The deck is the floor of a driverless reach stacker's body and ties legs, drive and ballast together. In mm, x from the centreline, y from the front datum:
- Legs' inner faces at x ±426; bulkhead at y 564.6.
- In front, the removable nose's back face runs from (±40, 105.6) to (±373, 158.4), then the leg ends' to (±426, 174.4).
- Drive plate on top: M12 at (±135, 180) and (±135, 460). The drive's neck, Ø222 at (0, 285), must leave forwards.
- Castors below: M10 at x ±208 and ±312, y 244 and 324.
- 650 kg of ballast on top: M20 rods at (±370, 285), (±315, 480).
- Nose: M10 screws at (±205.9, 149.1), (±340.9, 170.5). Cover: Ø8 pins at (±295, 161.8).
- Ø24 cable grommets at (±375, 198); two Ø10 hoses at x 100 and 128, y 545.
- The drive pushes up with 14.6 kN.
- 200 a year, indoors.

Drive, castors and ballast all bolt to this plate, so I want it thick enough to hold its own threads. S355 at 25.4 mm gives the M20 threads a length of 1.27 diameters, and no nuts are needed underneath. Its outline is plasma-cut. Its holes are drilled in a jig, then the threads are tapped and the holes for the cover's pressed-in pins are reamed to 8 H7.

The drive has to leave forwards, so the slot is open at the front. It is 236 mm wide, which leaves 7 mm on each side of the neck, and ends in a half circle about the drive's axis. That cuts the front of the deck in two, so each half must carry its share to its leg. Half the drive's push, 7.3 kN at 291 mm from the leg, is 2.1 kN m. Over about 390 mm of plate that is 50 MPa, even with no help from the bulkhead.

The front edge follows the nose with 2 mm of play, because the nose comes off and a plasma cut in plate this thick can be 1 mm out. With 0.2 mm the nose might then not go on. The leg ends stay on, so along them the play narrows to 0.2 mm at the legs, and a cut that stands proud there is ground back before they are welded. The nose's screws get 11 mm clearance holes. A notch of 60 x 40 mm in the rear edge lets the hoses down beside the bulkhead.

CAD program (FreeCAD, mm):

```python
"""Deck."""

import math
import FreeCAD as App
import Part
from FreeCAD import Vector

T10 = 9.53
T19 = 19.05
T25 = 25.4
CLEAR = {3: 3.4, 4: 4.5, 5: 5.5, 6: 6.6, 8: 9, 10: 11, 12: 13.5, 16: 17.5, 20: 22}
SIDES = (1, -1)
DRIVE_Y = 285
CASTOR_X = 260
CASTOR_Y = 284
DECK_TOP = 240
LEG_IN = 426
DECK_Z = DECK_TOP - T25
NOSE_Y = 96
NOSE_FLAT = 40
SKIRT_X = 373
SKIRT_ANGLE = 9
SKIRT_END_Y = NOSE_Y + (SKIRT_X - NOSE_FLAT) * math.tan(math.radians(SKIRT_ANGLE))
END_ANGLE = 16.5
DRIVE_SLOT = 118
NOSE_LUG_X = (210, 345)
NOSE_LUG_HOLE = 17
BODY_BACK = 590
BULKHEAD_Y = BODY_BACK - T25
RISER = (375, 198)
DUCT_HOSE_X = 114
COVER_PIN_X = 300
COVER_PIN_D = 8
COVER_LUG_RISES = (2, 1014)
FRONT_ROD = (370, 285)
REAR_ROD = (315, 480)
WEIGHT_RODS = [FRONT_ROD, REAR_ROD]
DRIVE_PLATE_SCREWS = [(s * 135, y) for y in (-105, 175) for s in SIDES]
CASTOR_HOLES = [(x, y) for x in (-52, 52) for y in (-40, 40)]
LEAN = 3
COVER_Z = 249
COVER_WALL = 3
COVER = App.Placement(Vector(0, NOSE_Y, COVER_Z), App.Rotation(Vector(1, 0, 0), 90 - LEAN))
BOW_R = 2000
BOW_FROM = 6
COVER_LUG, COVER_LUG_T = (44, 30), 12
PORT_D = 24


def tan(degrees):
    return math.tan(math.radians(degrees))


def polar(radius, degrees):
    return Vector(radius * math.cos(math.radians(degrees)), radius * math.sin(math.radians(degrees)), 0)


def both(half):
    """The right half of an outline, followed by its mirror image."""
    return [*half, *[(-p[0], *p[1:]) for p in reversed(half)]]


def outline(corners):
    """A face through corners (u, v)."""
    points = [Vector(u, v, 0) for u, v in corners]
    return Part.Face(Part.makePolygon(points + points[:1]))


def holes(places, diameter):
    return [Part.makeCylinder(diameter / 2, T25, Vector(x, y, 0)) for x, y in places]


def skirt_y(x):
    """The skirt's outer face."""
    return NOSE_Y + max(x - NOSE_FLAT, 0) * tan(SKIRT_ANGLE)


def end_y(x, behind=0):
    """The outer face of a leg's end plate, or a plane so far behind it."""
    return SKIRT_END_Y + (x - SKIRT_X) * tan(END_ANGLE) + behind / math.cos(math.radians(END_ANGLE))


BOW_CENTRE = Vector(NOSE_FLAT, 0, 0) - polar(BOW_R, 90 - BOW_FROM)


def cover_lug_place(side, rise):
    """On the inside of the bow, so far above its lower edge; x runs along the cover and y away from it."""
    angle = math.degrees(math.asin((COVER_PIN_X - BOW_CENTRE.x) / BOW_R))
    foot = BOW_CENTRE + polar(BOW_R - COVER_WALL - 0.2, 90 - angle)
    turn = App.Rotation(Vector(0, 1, 0), side * angle) * App.Rotation(Vector(1, 0, 0), -90)
    return COVER * App.Placement(Vector(side * foot.x, rise, foot.y), turn)


COVER_LUGS = [cover_lug_place(s, rise) for rise in COVER_LUG_RISES for s in SIDES]
COVER_PINS = [tuple(lug.multVec(Vector(0, COVER_LUG[1] / 2 + 3, COVER_LUG_T / 2)))[:2] for lug in COVER_LUGS]  # the first two are in the deck, the others hold the cover higher up
NOSE_LUGS = [
    App.Placement(Vector(s * x, skirt_y(x), DECK_Z - T19), App.Rotation(Vector(0, 0, 1), s * SKIRT_ANGLE))
    * App.Placement(Vector(0, T10, 0), App.Rotation())
    for x in NOSE_LUG_X for s in SIDES
]
NOSE_SCREWS = [tuple(lug.multVec(Vector(0, NOSE_LUG_HOLE, 0)))[:2] for lug in NOSE_LUGS]

behind_skirt = T10 / math.cos(math.radians(SKIRT_ANGLE)) + 2  # the nose comes off, and a plasma cut can be 1 out
deck = outline(both([
    (NOSE_FLAT, NOSE_Y + behind_skirt),
    (SKIRT_X - 2, skirt_y(SKIRT_X - 2) + behind_skirt),
    (LEG_IN, end_y(LEG_IN, T10 + 0.2)),
    (LEG_IN, BULKHEAD_Y),
])).extrude(Vector(0, 0, T25))

# drive slot, open at the nose
right, left = Vector(DRIVE_SLOT, DRIVE_Y, 0), Vector(-DRIVE_SLOT, DRIVE_Y, 0)
arc = Part.Arc(right, Vector(0, DRIVE_Y + DRIVE_SLOT, 0), left).toShape()
sides = Part.makePolygon([left, Vector(-DRIVE_SLOT, 0, 0), Vector(DRIVE_SLOT, 0, 0), right])
slot = Part.Face(Part.Wire([arc, *sides.Edges])).extrude(Vector(0, 0, T25))

# duct hose notch, open at the bulkhead
notch = Part.makeBox(60, 80, T25, Vector(DUCT_HOSE_X - 30, BULKHEAD_Y - 40, 0))
notch = notch.makeFillet(10, [e for e in notch.Edges if e.BoundBox.ZLength > 1])

deck = deck.cut(slot).cut(notch)
deck = deck.cut([
    *holes([(x, DRIVE_Y + y) for x, y in DRIVE_PLATE_SCREWS], 12),
    *holes([(s * CASTOR_X + x, CASTOR_Y + y) for s in SIDES for x, y in CASTOR_HOLES], 10),
    *holes([(s * x, y) for s in SIDES for x, y in WEIGHT_RODS], 20),
    *holes([(s * RISER[0], RISER[1]) for s in SIDES], PORT_D),
    *holes(COVER_PINS[:2], COVER_PIN_D),
    *holes(NOSE_SCREWS, CLEAR[10]),
])

result = deck
Part.show(result)
```
